Accessory plate for the side of a cinema camera. Crews screw small extras to it, up to 0.5 kg in all; fast moves make that 18 N.

Datum: the camera's front M4 thread; x forward, z up, in mm.
- The second M4 thread is at (−29, 43). Both are 8 deep.
- Cooling slots from x = −8 to 44 and z = 17 to 48 must stay open.
- A display begins at z = 56.
- A knob 16 across is at (34, 0).
- Behind x = −40 the camera steps back, and cable sockets stand out there.
- The camera's underside is at z = −17.
- Extras use M6 or 1/4 inch screws; give them several places.
- 40 a year.

Slots, display, knob and sockets leave an L-shaped space, so the plate is an L. Its foot runs from x = −39 to 10 and ends at z = 10, 7 mm under the slots. Its leg is 20 mm wide, stays 11 mm behind the slots and stops at z = 53, just below the display.

Each arm has one of the camera's threads near its end, with a 4.5 mm hole. The two screws are 52 mm apart, so the plate can't twist when something is tightened on it.

Between them are four 6.6 mm holes at 14 mm spacing, one in the foot, one in the corner and two up the leg. They pass both M6 and 1/4 inch screws. They have no thread, and a plate flat on the camera would leave no room for a nut or head behind it, so no extra could be fastened. The plate therefore stands on a 10 mm spacer, 8 mm across, at each M4 screw. The screws are M4 x 20, which reach 20 − 4 − 10 = 6 mm into the camera's threads. The gap takes a 1/4 inch nut, 5.6 mm high, or a cap head of 6.4 mm. A screw with its head in the gap has to go in before the plate is fitted; one from outside may stand out up to 4 + 10 = 14 mm from its extra before it touches the camera.

Aluminium 6061 of 4 mm is ample for 18 N, even free of the camera between its spacers: if the leg took it all over its 43 mm, that would be 774 Nmm, or 22 MPa beside a hole. The part is flat, so it is laser cut and left bare.

The part in CadQuery (millimetres):

```python
"""Cheese plate, drawn flat: x is forward, and y is the brief's z. The brief's datum, the front M4 thread, lies at (-82, 80)."""

import cadquery as cq

CHEESE_EDGE, CHEESE_R, CHEESE_T = [(-121, 70), (-72, 70), (-72, 90), (-101, 90), (-101, 133), (-121, 133)], 4, 4  # the plate's corners with their radius, and its thickness
CHEESE_SCREWS, CHEESE_HOLES = [(-82, 80), (-111, 123)], [(-97, 80), (-111, 80), (-111, 94), (-111, 108)]  # M4 x 20 to the camera, each through a 10 mm spacer under the plate; and the extras' holes
CLEARANCE = {3: 3.4, 4: 4.5, 5: 5.5, 6: 6.6, 8: 9, 10: 11, 12: 13.5, 16: 17.5}

plate = (
    cq.Workplane("XY")
    .polyline(CHEESE_EDGE)
    .close()
    .extrude(CHEESE_T)
    .edges("|Z")
    .fillet(CHEESE_R)
    .faces(">Z")
    .workplane(origin=(0, 0, 0))
    .pushPoints(CHEESE_SCREWS)
    .hole(CLEARANCE[4])
    .faces(">Z")
    .workplane(origin=(0, 0, 0))
    .pushPoints(CHEESE_HOLES)
    .hole(CLEARANCE[6])
)

result = plate
```
